Two sliding latches hold the brush cover under a robot vacuum; this note is for one of them, 400,000 a year. Owners work it with a fingertip.

Distances are outward from the robot's centre line, heights from the floor. The latch slides in a slot of the cover, 5.2 mm wide, from 41.0 to 53.0. The slot's plate lies between 9.0 and 10.6, over a pocket that is open below from 40.3 to 60. The cover's underside is at 2.6.

The latch must catch on a fixed ledge whose top is at 10.6 and which runs from 63.5 to an upright at 66.3. A stop at 45.4 limits the inward travel. A spring, 4 mm outside and 3.3 inside, pushes outward from 40.4 at height 6.3; it is 8.4 long when shut and gives 1.4 N. The cover has to snap shut when pressed upward. Allow 5 N of pull at the ledge, and expect grit and hair.

Acetal slides on the cover without grease and puts up with grit, so the latch is one acetal moulding, 4.8 mm wide.

A bolt lies above the plate, a lip below it, and a 4 mm stem joins them through the slot. The stem ends at 3.4, so the finger tab stays 0.8 mm inside the cover's underside. A 2 mm square peg centres the spring.

The bolt bites 2.5 mm over the ledge. The travel of 3.4 mm frees it with 0.9 mm to spare, and the lip still reaches 0.4 mm under the plate then. The bolt's upper end slopes back by 3.2 mm, from height 11.2 on the tip to the top at 13.7, so that pressing the cover up pushes the latch aside. The spring holds the stem against the slot's end at 53.0, 0.2 mm beyond the place drawn; this adds 0.2 mm to bite and travel, and puts the top of the slope at 63.0, 0.5 mm inside the ledge's edge. With a slope of only 2.6 mm its top would lie at 63.6; the ledge's edge at 63.5 would then land on the bolt's flat top, and the cover wouldn't snap shut.

The lip is the weakest section. The 5 N at the tip tilt the latch and load the lip with 5 × 13/3.8 = 17 N. On 4.8 × 1.5 mm, with a 4 mm lever, that is about 38 MPa, which acetal bears.

CAD program (CadQuery, mm):

```python
"""Guard latch. Seen from behind: bolt above the pocket's roof, finger tab and retaining lip below it.

x runs outward from a point 48.8 off the robot's centre line, y is the height from the floor, and z = 0 is the middle of the latch's width.
"""

import cadquery as cq

shape = [(0, 3.4), (4, 3.4), (4, 7.4), (8, 7.4), (8, 8.9), (4, 8.9), (4, 10.7), (17.2, 10.7), (17.2, 11.2), (14, 13.7), (0, 13.7)]  # the slope's top lies inside the ledge's edge, so the cover snaps shut
part = cq.Workplane("XY").polyline(shape).close().extrude(2.4, both=True)  # both ways from the middle of the latch's width
part = part.union(cq.Workplane("XY").box(3, 2, 2).translate((-0.5, 6.3, 0)))

result = part
```
